Under a scooter's deck hangs a battery pack of about 1.7 kg. Design what carries it and shields it from below, should a stone or kerb break through the plastic belly.

Take the chassis' lower face as z 0, with x along the wheel axle and y to the rear, from the middle. Four bosses with M4 threads end on that face at x ±32, y ±91.5. The wrapped pack is 161 mm long in y and 148 mm in x, from x −79 to 69, and its underside is at z −26.9. Its protection board stands at one end, from x −78 to −68. The belly's inside is at z −32 as far as y ±66; from there it rises, to about z −30 at y ±79. At x ±54, tubes for the belly's screws begin at y ±104. A 6 mm drain pipe comes down at x −20, y 102.5.

Kerbs triple the weight, so reckon with 50 N. The pack goes in and out from below, glued to the part, and must not chafe. Some damp gets in. We build 20,000 a year.

Only 5.1 mm lies between pack and belly, and the part must stop a stone. Sheet metal does that in the least depth: 2 mm of 5052-H32, which bends without cracking and stands damp uncoated. It is blanked, pierced and bent in a press.

The section is a wide hat. The floor lies directly under the pack, with its underside at z −28.9, so 3.1 mm stay free above the belly's flat middle and a dent there doesn't touch at once. Under the bends the belly has risen, and only about 1 mm stays free: a dent there touches sooner. The walls stand 161.4 mm apart, 0.2 mm a side off the pack, and keep it from sliding in y; the glue keeps it in x. All bends have a 2 mm inside radius.

The flanges turn outward to y ±98.5, short of the screw tubes and 1 mm short of the drain pipe, and lie flat on the chassis. Four 4.5 mm holes take M4 screws, each with about 12 N of the load. The walls and flanges are 136 mm wide in x; the tray's ends are open, which leaves the pack's leads free. A floor of the same width would let the pack stand out 11 mm at the −x end, where a stone could reach the protection board and short the cells. So between y ±75 the floor runs from x −80 to 70, 1 mm past the pack at each end. There it stays at least 1.4 mm clear of the belly and ends 3.7 mm short of the bends, and no cut edge bears on the pack's flat underside. The pack must be glued in with its board over the longer end.

The part in CadQuery (millimetres):

```python
"""Battery tray. A skid under the pack, open at both ends; it bears on the plastic holders round the cells' ends, not on the cells.

z is the height over the ground: the chassis' lower face, z 0 in the brief, is at 119.5 here.
"""

import math
import cadquery as cq

FRAME_FOOT = 119.5
PACK_Z = 113.5
HOLDER_H = 41.2
HOLDER_L = 158.8
STRAP_ROOM = 0.8
WRAP_T = 0.3
TRAY_T, TRAY_HALF, TRAY_SCREWS = 2, 68, [(x, y) for x in (-32, 32) for y in (-91.5, 91.5)]
PACK_END = (HOLDER_L + 2 * STRAP_ROOM, HOLDER_H, 6)
TRAY_FLOOR, TRAY_IN, TRAY_BEND, TRAY_EDGE = PACK_Z - HOLDER_H / 2 - WRAP_T - TRAY_T, PACK_END[0] / 2 + WRAP_T + 0.2, 2, 98.5
SHIELD_X, SHIELD_Y = (-80, 70), 75  # the floor runs on past the walls, under the whole pack and its protection board; half its width there, short of the bends


def along(*corners):
    """Picks the edges along x that pass through these corners of the section, on either side."""
    return lambda e: any(math.dist((abs(e.Center().y), e.Center().z), c) < 0.01 for c in corners)


t, top = TRAY_T, FRAME_FOOT
half = [(TRAY_IN + t, TRAY_FLOOR), (TRAY_IN + t, top - t), (TRAY_EDGE, top - t), (TRAY_EDGE, top), (TRAY_IN, top), (TRAY_IN, TRAY_FLOOR + t)]

tray = (
    cq.Workplane("YZ", origin=(-TRAY_HALF, 0, 0))
    .polyline(half + [(-y, z) for y, z in half[::-1]])
    .close()
    .extrude(2 * TRAY_HALF)
)
tray = tray.edges("|X").filter(along(half[0], half[4])).fillet(TRAY_BEND + t)
tray = tray.edges("|X").filter(along(half[1], half[5])).fillet(TRAY_BEND)

shield = cq.Workplane("XY", origin=(SHIELD_X[0], 0, TRAY_FLOOR)).box(
    SHIELD_X[1] - SHIELD_X[0], 2 * SHIELD_Y, t, centered=(False, True, False)
)
tray = tray.union(shield)

tray = tray.faces(">Z").workplane(origin=(0, 0, top)).pushPoints(TRAY_SCREWS).hole(4.5, t)

result = tray
```
